- Sets the play of a track wheel under a machine's carriage: turning this part moves the wheel's axle toward its track, and the axle's nut then locks it.
- Needed: 600 a year.
- Datum: the top of the 12 mm aluminium carriage plate, at the centre of an 18 mm hole through it. The wheel hangs below, with a 35 mm washer against the plate's underside.
- Axle: a 12 mm shoulder screw from below. Its shoulder ends 3.5 mm above the plate's top; an M10 flange nut, 21.8 mm over the flange, goes on from above.
- Adjustment: at least 0.7 mm each way across the track.
- It must be turned and locked from above. A foot 10 mm high stands 23 mm from the hole's centre.
- Load: about 1.1 kN along the axle. Dusty surroundings.

Set from above and clamped by the nut: that asks for a collar on the plate and a shank in the hole. The bore is 1 mm off the shank's axis, which gives ±1 mm and leaves a 2 mm wall at the thinnest side of the 17.96 mm shank.

The shank is 11 mm long in a 12 mm plate. If it were longer than the plate is thick, the nut would clamp the bush against the washer below and leave the plate loose. The collar is 7 mm high for the same reason at the other end: the shoulder stops 3.5 mm below its top, so the nut bears on the collar.

The collar's upper 6 mm is a 24 mm hexagon. The nut's flange, shifted by the throw, reaches 10.9 + 1 = 11.9 mm and just stays on it. Below the hexagon a 1 mm round rim, 28 mm across, bears on the plate, 9 mm from the foot.

It is turned from free-cutting steel bar, with milled flats, and blackened.

The part in CadQuery (millimetres):

```python
"""Wheel eccentric. Its collar lies on top of the base, under the nut, so both are worked from above."""

import math

import cadquery as cq

LEAD_IN = 0.5
ROLLER_BORE = 10
WHEEL_BORE = 12
BUSHES = {ROLLER_BORE: (16, 22, 19), WHEEL_BORE: (18, 28, 24)}  # shank, collar and flats, by the axle
BUSH_L, COLLAR_H, COLLAR_RIM, THROW = 11, 7, 1, 1  # the shank ends short of the thinnest 12 mm stock
BUSH_PLAY = 0.04


def turned(*profile):
    """A piece revolved about z from its half section of (radius, z) corners."""
    return cq.Workplane("XZ").polyline(profile).close().revolve(360, (0, 0), (0, 1))


def bush_profile(axle):
    seat, collar, _ = BUSHES[axle]
    r = (seat - BUSH_PLAY) / 2
    return [(0, -BUSH_L), (r - LEAD_IN, -BUSH_L), (r, LEAD_IN - BUSH_L), (r, 0), (collar / 2, 0),
            (collar / 2, COLLAR_H - LEAD_IN), (collar / 2 - LEAD_IN, COLLAR_H), (0, COLLAR_H)]


axle = WHEEL_BORE

_, collar, flats = BUSHES[axle]
around_flats = (
    cq.Workplane("XY")
    .workplane(offset=COLLAR_RIM)
    .circle(collar)
    .polygon(6, flats / math.cos(math.pi / 6))
    .extrude(COLLAR_H)
)
bush = (
    turned(*bush_profile(axle))
    .cut(around_flats)
    .faces(">Z")
    .workplane(origin=(THROW, 0, COLLAR_H))
    .cskHole(axle, axle + 2 * LEAD_IN, 90)
)

result = bush
```
